The steering console is an upright steel channel, open toward the driver. We need something to close that opening, easily taken off to reach the electrics. The channel is 200 mm wide outside with 4 mm walls, and 462 mm high from the floor to the underside of the dash. Two welded tabs, flush with the wall edges, have M8 threads on the centre line at 20 and 442 mm above the floor.

Inside, the relay box's lid screws come to within 4 mm of the plane of the wall edges. The dash overhangs that plane by 5 mm. A knee or boot may push with 300 N. Rain and mud reach it. Build 200 a year.

With only 4 mm free behind it, I keep the cover a flat sheet lying on the channel's edges, with no flanges inside. I make it 200 mm wide, flush with the outside, and 460 mm high, which leaves 1 mm at floor and dash for paint and welding error.

The sheet is 2 mm mild steel. If a 200 mm high strip of it takes the 300 N in mid-span over 192 mm, the bending moment is 14.4 Nm and the stress about 108 MPa, under half of yield. The sheet also stays under the dash's 5 mm overhang, so its top edge is sheltered. Two 9 mm holes take the M8 bolts with room to line up. Corners are rounded to 4 mm for the driver's shins. It is laser-cut and painted.

CAD program (build123d, mm):

```python
"""Console cover, drawn where it stands on the machine: z is up from the ground, with the floor at 808,
and y runs toward the driver from the front axle, with the channel's wall edges at 770."""

import math
from build123d import *

DECK_Z = 800
DECK_T = 8
FLOOR_Z = DECK_Z + DECK_T
TAB = 40
CONSOLE_X = 100
CONSOLE_Y = (630, 770)
CONSOLE_Z = 1270
CLEAR = {4: 4.5, 6: 6.6, 8: 9, 10: 11, 12: 13.5, 16: 17.5, 20: 22}
FRONT = Plane.XZ
THROUGH = 3000


def sin(degrees):
    return math.sin(math.radians(degrees))


def tan(degrees):
    return math.tan(math.radians(degrees))


def anticlockwise(points):
    points = list(points)
    return points if sum(a[0] * b[1] - a[1] * b[0] for a, b in zip(points, points[1:] + points[:1])) >= 0 else points[::-1]


def closed(stations):
    """A wire of straights between stations: each is one point, or the three points of an arc."""
    edges = []
    for here, following in zip(stations, stations[1:] + stations[:1]):
        if len(here) == 3:
            edges.append(Edge.make_three_point_arc(*here))
        if (following[0] - here[-1]).length > 1e-6:
            edges.append(Edge.make_line(here[-1], following[0]))
    return Wire(edges)


def outline(plane, *corners):
    """A polygon; a corner is (u, v), or (u, v, radius) if it is rounded."""
    corners = anticlockwise(corners)
    points, stations = [Vector(c[0], c[1]) for c in corners], []
    for k, (corner, p) in enumerate(zip(corners, points)):
        r = corner[2] if len(corner) > 2 else 0
        a, b = (points[k - 1] - p).normalized(), (points[(k + 1) % len(points)] - p).normalized()
        half = a.get_angle(b) / 2
        stations.append([p + a * r / tan(half), p + (a + b).normalized() * (r / sin(half) - r), p + b * r / tan(half)] if r else [p])
    return plane * Face(closed(stations))


def rectangle(plane, u0, u1, v0, v1, r=0):
    return outline(plane, (u0, v0, r), (u1, v0, r), (u1, v1, r), (u0, v1, r))


def holes(plane, d, *spots, depth=THROUGH):
    with Locations(plane):
        with Locations(*(spots or [(0, 0)])):
            Hole(d / 2, depth)


def plate(face, t, *drilled):
    """A flat piece; drilled: (plane, diameter, spots...) for each size of hole."""
    with BuildPart() as part:
        extrude(face, t)
        for pattern in drilled:
            holes(*pattern)
    return part.part


CONSOLE_TABS = (FLOOR_Z + TAB / 2, CONSOLE_Z - TAB / 2)

result = plate(rectangle(FRONT.offset(-CONSOLE_Y[1] - 2), -CONSOLE_X, CONSOLE_X, FLOOR_Z + 1, CONSOLE_Z - 1, 4), 2, (FRONT, CLEAR[8], *[(0, z) for z in CONSOLE_TABS]))
```
